A tracked robot's idler wheel is swung forward by hand to tighten the track, then locked. This arm carries it, flat against the outside of the side wall. Datum: pivot centre; y toward the drive end, z up, in mm.

- Pivot: threaded standoff, 7.1 diameter, 2 proud of the wall, with an M4 screw whose flanged head is 9.4 across; a plain 7 mm head would sink into the arm's bore.
- Locking point at (10, 9.5): an identical standoff, with an M4 screw and a 12 mm washer.
- The wall has a curved slot, 4.6 wide, through (-5, 7.5), for a 4 mm stop stud that limits travel to ±7°.
- Wheel axle: M4 screw at (-29.9, -30), held by nuts on both faces.
- A finger grip is needed for pushing the arm.
- Jammed track: 85 N at the axle, mostly along +y, 27.5 mm outside the wall; up to 2 N m about the pivot.
- Two per robot, 2,000 a year.

The wheel's pull acts well outside the arm, so the arm bends sideways more than in its own plane. In a 3 × 10 mm section, 85 N at 26 mm from its mid-plane gives up to 147 MPa of bending plus some twist. I choose 6061-T6, with about 240 MPa yield. It needs no bends, so laser cutting gives the whole outline.

At 3 mm the arm stands 1 mm above both standoffs, so the screws clamp the arm and not the standoff ends. The pivot hole is reamed to 7.2 mm. The locking slot is 7.4 mm wide and runs ±7° about the pivot. The lug round it has a radius of 7.5 mm, and the washer bridges the slot by 2.3 mm on each side.

The stud's hole is reamed to 4 mm for a press fit. A tapped M3 hole at (-7, -15) takes a screw whose head serves as the finger peg.

The model, in FreeCAD:

```python
"""Near arm, drawn flat with its pivot at the origin: x runs toward the drive end, y up, and z through the thickness.

The NEAR_ places below are measured from the robot's origin, and are taken from the pivot before they are drawn.
"""

import math
import FreeCAD as App
import Part
from FreeCAD import Vector

M3 = 3
M4_CLOSE = 4.3
LEAD_IN = 0.3
PITCH = 8.9  # from pin to pin under pull, with the play of every hinge drawn out
GROUND_LINKS = 11  # from the near axle to the far one
KNUCKLE_R = 1.7
RIB_TOP = 3.3
WHEEL_D = 36
AXLE_Z = WHEEL_D / 2 + KNUCKLE_R + RIB_TOP
ARM_THICK, ARM_WIDTH, TAIL_WIDTH, AXLE_BOSS_R, TAIL_R, ARM_BLEND = 3, 10, 7, 5.25, 4, 2
ARM_BORE = 7.2
MIDDLE_PIVOT, FAR_PIVOT = (15, 43), (33, 43)
ARM_AXLE = (-15, AXLE_Z - MIDDLE_PIVOT[1])  # another wheel's axle, from the pivot of its own arm; it only serves to place the idler
NEAR_AXLE = (FAR_PIVOT[0] - ARM_AXLE[0] - GROUND_LINKS * PITCH, AXLE_Z)
NEAR_PIVOT, NEAR_STOP, NEAR_PEG = (-20, 53), (-25, 60.5), (-27, 38)
NEAR_ELBOW, NEAR_KNEE, NEAR_BOSS_R = (-29.5, 40.5), (-27.5, 47), 6.5
NEAR_RANGE = (-7, 7)  # takes up 10 mm of track, more than one link
NEAR_LOCK = (-10, 62.5)
LOCK_LUG_R = 7.5
CLINCH_D = 7.1
STUD_HOLE = 4

Z_AXIS = Vector(0, 0, 1)


def heading(start, end):
    return math.degrees(math.atan2(end[1] - start[1], end[0] - start[0]))


def between(start, end):
    return (end[0] - start[0], end[1] - start[1])


def disc(place, radius):
    return Part.makeCylinder(radius, ARM_THICK, Vector(place[0], place[1], 0))


def arc_slot(centre, through, first, last, width):
    """A slot about centre, from first to last degrees beyond the place that it runs through."""
    middle = Vector(centre[0], centre[1], 0)
    radius = math.dist(centre, through)
    a, b = (math.radians(heading(centre, through) + turn) for turn in (first, last))

    def at(r, angle):
        return middle + Vector(r * math.cos(angle), r * math.sin(angle), 0)

    def along(angle):
        return Vector(-math.sin(angle), math.cos(angle), 0) * (width / 2)

    inner, outer = radius - width / 2, radius + width / 2
    path = [
        Part.Arc(at(outer, a), at(outer, (a + b) / 2), at(outer, b)),
        Part.Arc(at(outer, b), at(radius, b) + along(b), at(inner, b)),
        Part.Arc(at(inner, b), at(inner, (a + b) / 2), at(inner, a)),
        Part.Arc(at(inner, a), at(radius, a) - along(a), at(outer, a)),
    ]
    slot = Part.Face(Part.Wire([arc.toShape() for arc in path]))
    return slot.extrude(Vector(0, 0, ARM_THICK))


def arm_body(bars, bosses, axle):
    """An arm about its pivot: bars between places, round bosses, blends where they meet, and the axle's hole."""
    parts = []
    for start, end, width in bars:
        bar = Part.makeBox(math.dist(start, end), width, ARM_THICK, Vector(0, -width / 2, 0))
        bar.rotate(Vector(0, 0, 0), Z_AXIS, heading(start, end))
        bar.translate(Vector(start[0], start[1], 0))
        parts.append(bar)
    for place, radius in bosses:
        boss = disc(place, radius)
        # the seam faces the pivot, where the bars bury it
        boss.rotate(Vector(place[0], place[1], 0), Z_AXIS, heading(place, (0, 0)))
        parts.append(boss)
    arm = parts[0].multiFuse(parts[1:]).removeSplitter()
    corners = [e for e in arm.Edges if e.BoundBox.ZLength > ARM_THICK / 2]
    arm = arm.makeFillet(ARM_BLEND, corners)
    return arm.cut(disc(axle, M4_CLOSE / 2))


def near_arm_body():
    axle, elbow, knee, lock = (between(NEAR_PIVOT, place) for place in (NEAR_AXLE, NEAR_ELBOW, NEAR_KNEE, NEAR_LOCK))
    arm = arm_body([(elbow, axle, ARM_WIDTH), (elbow, knee, ARM_WIDTH), (NEAR_ARM_PEG, (0, 0), ARM_WIDTH), ((0, 0), lock, ARM_WIDTH),
                    (knee, NEAR_ARM_STOP, TAIL_WIDTH), (NEAR_ARM_STOP, lock, TAIL_WIDTH)],
                   [((0, 0), NEAR_BOSS_R), (axle, AXLE_BOSS_R), (NEAR_ARM_PEG, AXLE_BOSS_R), (knee, AXLE_BOSS_R), (NEAR_ARM_STOP, TAIL_R), (lock, LOCK_LUG_R)], axle)
    return arm.cut(arc_slot((0, 0), lock, *NEAR_RANGE, CLINCH_D + LEAD_IN))


NEAR_ARM_PEG, NEAR_ARM_STOP = between(NEAR_PIVOT, NEAR_PEG), between(NEAR_PIVOT, NEAR_STOP)

arm = near_arm_body()
arm = arm.cut(disc((0, 0), ARM_BORE / 2))
arm = arm.cut(disc(NEAR_ARM_PEG, M3 / 2))
arm = arm.cut(disc(NEAR_ARM_STOP, STUD_HOLE / 2))

result = arm
Part.show(result)
```
